Lid for a recliner actuator's greased gearbox, 100,000 a year. Sizes in mm: x runs from the front face along the screw, h up from its axis, d outward from the seam. The body's rim spans x 0–104.5, h −30 to 48. Screws: 3.9×38 at (10,±24), (32,±24), (71,30), (71,−22), (93,±15.5); 2.9×19 at (64,42). Dowels 5.7×1.5 surround the rear four. On the axis lie two rails forming a 40 square with a 6 gap, to be gripped up to x 28, then a retainer plate 39.8 square and 4.5 thick, with ears 45.2 across d and 35.4 high; bearings 30×7 from x 38.5 and 40×12 from x 76, the latter thrusting 2,100 N both ways; a 10 pin and 5 tab at x 126.5. The bearings' 17 shaft ends at x 92.5, has a circlip 23.8 across at x 88–89, and carries a 45.3 worm wheel at x 47–61. At (54,28.85) an 8 shaft ends at d 24 and carries an 18.5 worm, d −11 to 11, with a 10 brake drum up to d 21.5; a brake spring's legs, d 17–20, 10 apart, point up, 28° toward +x, and need a stop. A 41×19×1.6 board stands at x 39, h 34.7; a 7 grommet leaves at (97,36).

The bearing's thrust and the number of seats decide this part. Glass-filled nylon, injection moulded and parted at the seam, forms every seat in one draw, so all ribs and bosses stand along d with draft. Walls are 3 mm.

The 40 mm bearing drops into a 12.2 mm slot between two thrust ribs, which three tie ribs brace. With the body's half, the ring from 34 to 40 mm carries 2,100 / 349 = 6 MPa. The clevis prong is 11 mm thick, cored between spokes, and its eye sees about 10 MPa.

Up to x 58 the lid stands 0.3 mm off the seam. The four front screws therefore pull its 45° flanks onto the rails instead of closing on the body.

A lug 6.4 mm wide stands between the spring's legs, with a bevelled nose that finds the gap as the lid goes on. A pocket of 8.6 mm clears the shaft's tip and catches it only in a jam. A thin wall screens the board from grease.

The model, in CadQuery:

```python
"""Gearbox lid."""

import math
import cadquery as cq

AXIS_Z = 30  # the lead screw's axis above the lid's lowest edge
DRAFT, RIB_DRAFT = 1, 0.5
WORM_X, WORM_Z = 54, 28.85
WORM_LENGTH = 22
WORM_HUB = 5.2
BRAKE_WIRE, BRAKE_TURNS, BRAKE_PITCH, BRAKE_ANGLE = 0.8, 3.5, 0.9, -28
DRUM_FROM = WORM_LENGTH / 2 + WORM_HUB
BRAKE_AT = DRUM_FROM + 0.7
BRAKE_END_PLAY = 0.5
BRAKE_LUG, BRAKE_LUG_AT, BRAKE_LUG_NOSE, BRAKE_LEDGE = (6.4, 2.4, 10), 8.6, (1.6, 2), 12  # the lug stands between the legs
FRONT_BEARING, FRONT_BEARING_X = (17, 30, 7), 38.5
THRUST_BEARING, THRUST_BEARING_X = (17, 40, 12), 76
SHAFT_END = 92.5
CIRCLIP = (1, 2.3, 3.8)
THRUST_BEARING_END = THRUST_BEARING_X + THRUST_BEARING[2]
GEARBOX_LENGTH, GEARBOX_TOP, HALF_WIDTH, WALL, EDGE_R = 104.5, 48, 27, 3, 2.5
OUTLINE = [(0, -28, 5), (36, -28, 20), (47, -AXIS_Z, 20), (82, -AXIS_Z, 30), (GEARBOX_LENGTH, -25, 6),
           (GEARBOX_LENGTH, 24, 8), (89.5, GEARBOX_TOP, 5), (20, GEARBOX_TOP, 5), (0, 28, 5)]
FLOOR = HALF_WIDTH - WALL
TRACK_SCREW_X, TRACK_SCREW_Z = (10, 32), 24
WHEEL_SCREW_X, WHEEL_SCREW_Z = 71, (30, -22)
CLEVIS_SCREW_X, CLEVIS_SCREW_Z = 93, 15.5
EDGE_SCREWS = [(x, -TRACK_SCREW_Z) for x in TRACK_SCREW_X]
DOWELLED_SCREWS = [(WHEEL_SCREW_X, z) for z in WHEEL_SCREW_Z] + [(CLEVIS_SCREW_X, s * CLEVIS_SCREW_Z) for s in (1, -1)]
LID_SCREWS = EDGE_SCREWS + [(x, TRACK_SCREW_Z) for x in TRACK_SCREW_X] + DOWELLED_SCREWS
SUNK_SCREW, WELL_D, WELL_FLOOR = (64, 42), 6.4, 9
DIMPLE_AT, DIMPLE = (88, 37), (3.5, 0.6)
BOSS_D = 8.4
CLEAR_D = 4.6
HEAD_SEAT_D = 8.2
HEAD_SEAT = 3
SMALL_CLEAR_D = 3.2
DOWEL_D = 5.7
DOWEL_H = 1.5
DOWEL_PLAY = 0.2
RIB, STOP_RIB, THRUST_RIB, BEARING_RIB_TOP, SHOULDER_D = 2.4, 3.4, 3.8, 24.5, 34
THRUST_PLAY = 0.1  # on each side of the thrust bearing, so that it drops in between its ribs
TIE_RIB_X, TIE_RIB_Z = 64, (-12, 0, 12)  # these brace both thrust ribs
CLAMP_FLOOR, CLAMP_TONGUE, CLAMP_GAP, CLAMP_LENGTH = 20.3, 18.3, 0.3, 58  # the lid stands off the body by this gap, and bears on the rails
SPLASH_WALL, SPLASH_WALL_X, SPLASH_WALL_END = 1.9, 43.25, -12.5  # between worm and board
CLEVIS_X, CLEVIS_R, CLEVIS_WIDTH, CLEVIS_SLOT, CLEVIS_SLOT_X, CLEVIS_HOLE = 126.5, 16, 28, 6, 110, 10.2  # for a 10 mm pin
GROMMET_AT = (97, 36)
GROMMET_NECK_D = 7
GROMMET_ANGLE = math.degrees(math.atan2(OUTLINE[5][0] - OUTLINE[6][0], OUTLINE[6][1] - OUTLINE[5][1]))
TIP_POCKET_D, TIP_POCKET, TIP_BOSS_D, TIP_BOSS = 8.6, 2.8, 12.6, 2
TRACK = 40
TRACK_R = 3
GAP = 6
RAIL_TO = 28
LIP_R = 0.4
WIRE_NOTCH = (12, -11.5)  # in the retainer's corner
RETAINER_T = 4.5
BOARD = (41, 19, 1.6)
BOARD_X = 39.6
BOARD_Z = 34.7
BOARD_PLAY = 0.35
BOARD_LIP = 1.8


def tan(degrees):
    return math.tan(math.radians(degrees))


def polar(radius, degrees, centre=(0, 0)):
    return centre[0] + radius * math.cos(math.radians(degrees)), centre[1] + radius * math.sin(math.radians(degrees))


def level(z):
    return cq.Workplane("XY", origin=(0, 0, z))


def box_between(x0, x1, y0, y1):
    """A rectangle by its sides."""
    return cq.Sketch().push([((x0 + x1) / 2, (y0 + y1) / 2)]).rect(abs(x1 - x0), abs(y1 - y0)).reset()


def discs(d, places):
    return cq.Sketch().push(places).circle(d / 2).reset()


def drafted(sketch, start, end, draft=RIB_DRAFT):
    """The sketch drawn out from start to end along z, narrowing by the draft."""
    return level(start).placeSketch(sketch).extrude(end - start, taper=draft)


def gearbox_outline(inset=0):
    corners = [corner[:2] for corner in OUTLINE]
    outline = cq.Sketch().polygon(corners + corners[:1])
    for x, z, radius in OUTLINE:
        outline = outline.reset().vertices(cq.selectors.NearestToPointSelector((x, z, 0))).fillet(radius)
    if inset:
        outline = outline.reset().wires().offset(-inset, mode="i")
    return outline.reset()


def clevis_outline(inset=0, root=GEARBOX_LENGTH - WALL + 1):
    r = CLEVIS_R - inset
    return (
        cq.Sketch()
        .segment((root, -r), (CLEVIS_X, -r))
        .arc((CLEVIS_X + r, 0), (CLEVIS_X, r))
        .segment((root, r))
        .close()
        .assemble()
        .reset()
    )


def track_opening(start, end, tongue=True):
    """The way of the rails through walls and ribs, between two values of x.

    Flanks at 45 degrees meet each rail's corner and lip, so that the lid screws wedge it fast both ways.
    """
    corner = TRACK - TRACK_R * (2 - math.sqrt(2))  # height plus depth along the flank at the corner
    lip = (TRACK - GAP) / 2 - LIP_R * (2 - math.sqrt(2))  # depth less height along the flank at the lip
    side = [(CLAMP_FLOOR + CLAMP_FLOOR * tan(RIB_DRAFT), -1), (CLAMP_FLOOR, corner - CLAMP_FLOOR), (corner - CLAMP_FLOOR, CLAMP_FLOOR)]
    if tongue:
        side += [(CLAMP_FLOOR - lip, CLAMP_FLOOR), (CLAMP_TONGUE - lip, CLAMP_TONGUE)]
    points = side + [(-height, depth) for height, depth in side[::-1]]
    return cq.Workplane("YZ", origin=(start, 0, 0)).polyline(points).close().extrude(end - start)


def bore_along_track(d, start, end):
    return cq.Workplane("YZ", origin=(start, 0, 0)).circle(d / 2).extrude(end - start)


def grommet_plane():
    """On the outside of the rear slope, looking out."""
    return cq.Plane(origin=(*GROMMET_AT, 0), xDir=(0, 0, 1), normal=(*polar(1, GROMMET_ANGLE), 0))


def clevis_pockets():
    # Pockets in the prong's inner face, between spokes round the eye
    pockets = clevis_outline(WALL, GEARBOX_LENGTH + 1).push([(CLEVIS_X, 0)]).circle(CLEVIS_HOLE / 2 + WALL, mode="s")
    for angle in (0, 60, 120):
        pockets = pockets.rect(4 * CLEVIS_R, RIB, angle=angle, mode="s")
    # the outline runs smoothly into its arc at CLEVIS_X, all other vertices are corners
    return pockets.reset().faces().vertices().filter(lambda v: abs(v.Center().x - CLEVIS_X) > 0.01).fillet(0.8).reset()


def board_groove():
    x, z = BOARD_X - BOARD[2] / 2, BOARD_Z
    half_thick, half_high = BOARD[2] / 2 + BOARD_PLAY, BOARD[1] / 2 + BOARD_PLAY
    return drafted(box_between(x - half_thick, x + half_thick, z - half_high, z + half_high), 0, BOARD[0] / 2 + BOARD_PLAY)


def gearbox_half():
    """What body and lid share: shell, clevis prong, screw bosses, track socket, bearing seats and board guides."""
    front_rib = FRONT_BEARING_X + FRONT_BEARING[2] / 2
    thrust_from, thrust_to = THRUST_BEARING_X, THRUST_BEARING_END
    board_from, board_top = BOARD_X - BOARD[2], BOARD_Z + BOARD[1] / 2
    board_foot, low, back = BOARD_Z - BOARD[1] / 2, -AXIS_Z - 1, GEARBOX_LENGTH - 1
    root = FLOOR + 0.5
    inside = drafted(discs(BOSS_D, LID_SCREWS + [SUNK_SCREW]), root, 0)
    ribs = [(TRACK_SCREW_X[0] - RIB / 2, TRACK_SCREW_X[0] + RIB / 2, low, TRACK_SCREW_Z),
            (RAIL_TO - STOP_RIB - 0.1, RAIL_TO - 0.1, low, TRACK_SCREW_Z + 1),
            (1, TRACK_SCREW_X[1], TRACK_SCREW_Z - RIB / 2, TRACK_SCREW_Z + RIB / 2),
            (RAIL_TO - 1, TRACK_SCREW_X[1], TRACK_SCREW_Z - BOSS_D / 2, TRACK_SCREW_Z + RIB / 2),
            (RAIL_TO - 1, TRACK_SCREW_X[1], low, BOSS_D / 2 - TRACK_SCREW_Z + 0.2),
            (front_rib - 2.2, front_rib + 2.2, low, board_foot + 1.5),
            (thrust_from - THRUST_RIB, thrust_from + 0.05, low, WHEEL_SCREW_Z[0]),
            ((thrust_from + thrust_to - WALL) / 2, (thrust_from + thrust_to + WALL) / 2, low, BEARING_RIB_TOP),
            (thrust_to - 0.05, thrust_to + THRUST_RIB, low, BEARING_RIB_TOP),
            (thrust_from - 1, back, BEARING_RIB_TOP - RIB / 2, BEARING_RIB_TOP + RIB / 2),
            (WHEEL_SCREW_X - RIB / 2, thrust_from - 1, low, WHEEL_SCREW_Z[1]),
            *[(TIE_RIB_X, thrust_to + 1 if z else back, z - RIB / 2, z + RIB / 2) for z in TIE_RIB_Z],
            *[(CLEVIS_SCREW_X, back, z - RIB / 2, z + RIB / 2) for z in (CLEVIS_SCREW_Z, -CLEVIS_SCREW_Z)],
            (board_from + 0.1, front_rib, board_foot - 2.5, board_foot + 1.4),
            (board_from - BOARD_LIP, BOARD_X + BOARD_LIP, board_top - 1.3, GEARBOX_TOP)]
    for rib in ribs:
        inside = inside.union(drafted(box_between(*rib), root, 0))
    inside = (
        inside
        .union(drafted(box_between(RAIL_TO + RETAINER_T + 0.1, RAIL_TO + RETAINER_T + 0.1 + RIB, *[s * WIRE_NOTCH[1] for s in (1, -1)]),
                       root, CLAMP_FLOOR + 0.1))  # traps the retainer's ear
        .cut(track_opening(0, RAIL_TO / 2))
        .cut(track_opening(RAIL_TO / 2, RAIL_TO + RETAINER_T + 0.2, tongue=False))
        .cut(bore_along_track(FRONT_BEARING[1], front_rib - 3, front_rib + 3))
        .cut(bore_along_track(THRUST_BEARING[1], thrust_from - THRUST_PLAY, thrust_to + THRUST_PLAY))
        .cut(bore_along_track(SHOULDER_D, TIE_RIB_X - 1, thrust_to + 0.7))
        .cut(bore_along_track(THRUST_BEARING[0] + 2 * CIRCLIP[2] + 2, thrust_to, thrust_to + CIRCLIP[0] + 0.7))
        .cut(bore_along_track(THRUST_BEARING[0] + 3, thrust_to, SHAFT_END + 1))
        .cut(board_groove())
        .intersect(drafted(gearbox_outline(WALL / 2), 0, root + 0.5, DRAFT))
    )
    prong = (
        drafted(clevis_outline(), 0, CLEVIS_WIDTH / 2, DRAFT)
        .faces(">Z").edges("not <X").fillet(EDGE_R)
        .cut(drafted(box_between(CLEVIS_SLOT_X, CLEVIS_X + 2 * CLEVIS_R, -2 * CLEVIS_R, 2 * CLEVIS_R), 0, CLEVIS_SLOT / 2, DRAFT))
        .cut(drafted(clevis_pockets(), 0, CLEVIS_WIDTH / 2 - WALL))
        .copyWorkplane(level(CLEVIS_WIDTH / 2))
        .pushPoints([(CLEVIS_X, 0)])
        .cskHole(CLEVIS_HOLE, CLEVIS_HOLE + 1.2, 90)
    )
    room = drafted(gearbox_outline(WALL), 0, FLOOR, DRAFT).faces(">Z").edges().fillet(1)
    return (
        drafted(gearbox_outline(), 0, HALF_WIDTH, DRAFT)
        .faces(">Z").edges().fillet(EDGE_R)
        .union(prong)
        .cut(room)
        .cut(track_opening(-1, WALL + 1))
        .union(inside)
        .cut(cq.Workplane(grommet_plane()).cylinder(3 * WALL, GROMMET_NECK_D / 2))
    )


def clamp_gap():
    """What the lid's front part stands off the seam."""
    return drafted(box_between(-WALL, CLAMP_LENGTH, -2 * AXIS_Z, 2 * GEARBOX_TOP), 0, CLAMP_GAP, DRAFT)


def brake_lug():
    # Stops either leg of the brake spring; its nose finds the gap as the lid goes on, and the ledge at its foot keeps the coils on the drum
    width, thick, height = BRAKE_LUG
    tip, ledge = FLOOR - height, BRAKE_AT + BRAKE_TURNS * BRAKE_PITCH + BRAKE_WIRE / 2 + BRAKE_END_PLAY
    root = FLOOR + 0.4
    nose = (
        cq.Workplane("XZ")
        .polyline([(width / 2 - BRAKE_LUG_NOSE[0], tip), (width / 2, tip), (width / 2, tip + BRAKE_LUG_NOSE[1])])
        .close()
        .extrude(thick, both=True)
    )
    return (
        level(root).slot2D(width, thick).extrude(tip - root, taper=RIB_DRAFT)
        .union(level(root).slot2D(BRAKE_LEDGE, thick).extrude(ledge - root, taper=RIB_DRAFT))
        .cut(nose)
        .cut(nose.mirror("YZ"))
        .translate((0, BRAKE_LUG_AT, 0))
        .rotate((0, 0, 0), (0, 0, 1), BRAKE_ANGLE)
        .translate((WORM_X, WORM_Z, 0))
    )


seat, centre = HALF_WIDTH - HEAD_SEAT, [(WORM_X, WORM_Z)]
foot, top = BOARD_Z - BOARD[1] / 2, BOARD_Z + BOARD[1] / 2
wall = SPLASH_WALL_X - SPLASH_WALL / 2, SPLASH_WALL_X + SPLASH_WALL / 2 - 0.05
cups = (
    drafted(discs(HEAD_SEAT_D + 3.6, LID_SCREWS), FLOOR + 0.4, seat - WALL, DRAFT)
    .union(drafted(discs(WELL_D + 3.6, [SUNK_SCREW]), FLOOR + 0.4, 0))
    .union(drafted(discs(TIP_BOSS_D, centre), FLOOR + 0.4, FLOOR - TIP_BOSS, DRAFT))
    .union(drafted(box_between(TRACK_SCREW_X[1], BOARD_X, foot - 2.4, foot + 1.3), FLOOR + 0.4, 0))  # the front lip of the board's lower groove
    .union(drafted(box_between(BOARD_X, wall[1], top - 1.8, GEARBOX_TOP), FLOOR + 0.4, 0))
    .union(drafted(box_between(wall[0] + 0.05, wall[1] - 0.05, foot, top), FLOOR + 0.4, 0))
    .cut(board_groove())
    .intersect(drafted(gearbox_outline(WALL / 2 + 0.2), 0, HALF_WIDTH, DRAFT))
)
lid = (
    gearbox_half()
    .union(cups)
    .cut(clamp_gap())
    .union(drafted(box_between(*wall, foot + 1.8, top - 1.6), FLOOR + 0.4, SPLASH_WALL_END))  # reaches over the seam, past the worm's thread
    .union(brake_lug())
    .cut(drafted(discs(HEAD_SEAT_D, LID_SCREWS[len(EDGE_SCREWS):]), HALF_WIDTH, seat, DRAFT))
)
# The seats next to the lower edge are open towards it
for x, z in EDGE_SCREWS:
    r = HEAD_SEAT_D / 2
    lid = lid.cut(
        level(HALF_WIDTH)
        .moveTo(x - r, z)
        .lineTo(x - r, z - HEAD_SEAT_D)
        .lineTo(x + r, z - HEAD_SEAT_D)
        .lineTo(x + r, z)
        .threePointArc((x, z + r), (x - r, z))
        .close()
        .extrude(seat - HALF_WIDTH, taper=DRAFT)
    )
lid = (
    lid
    .cut(drafted(discs(WELL_D, [SUNK_SCREW]), HALF_WIDTH, WELL_FLOOR))
    .cut(drafted(discs(DIMPLE[0], [DIMPLE_AT]), HALF_WIDTH, HALF_WIDTH - DIMPLE[1], 45))
    .cut(drafted(discs(CLEAR_D, LID_SCREWS), seat, 0))
    .cut(drafted(discs(SMALL_CLEAR_D + 0.2, [SUNK_SCREW]), 0, WELL_FLOOR))
    .cut(level(0).pushPoints(DOWELLED_SCREWS).circle((DOWEL_D + DOWEL_PLAY) / 2).extrude(DOWEL_H + 0.3))
    .cut(level(FLOOR - TIP_BOSS).pushPoints(centre).circle(TIP_POCKET_D / 2).extrude(TIP_POCKET))
    .cut(drafted(discs(TIP_POCKET_D + 0.8, centre), FLOOR - TIP_BOSS, FLOOR - TIP_BOSS + 0.4, 45))
)

result = lid
```
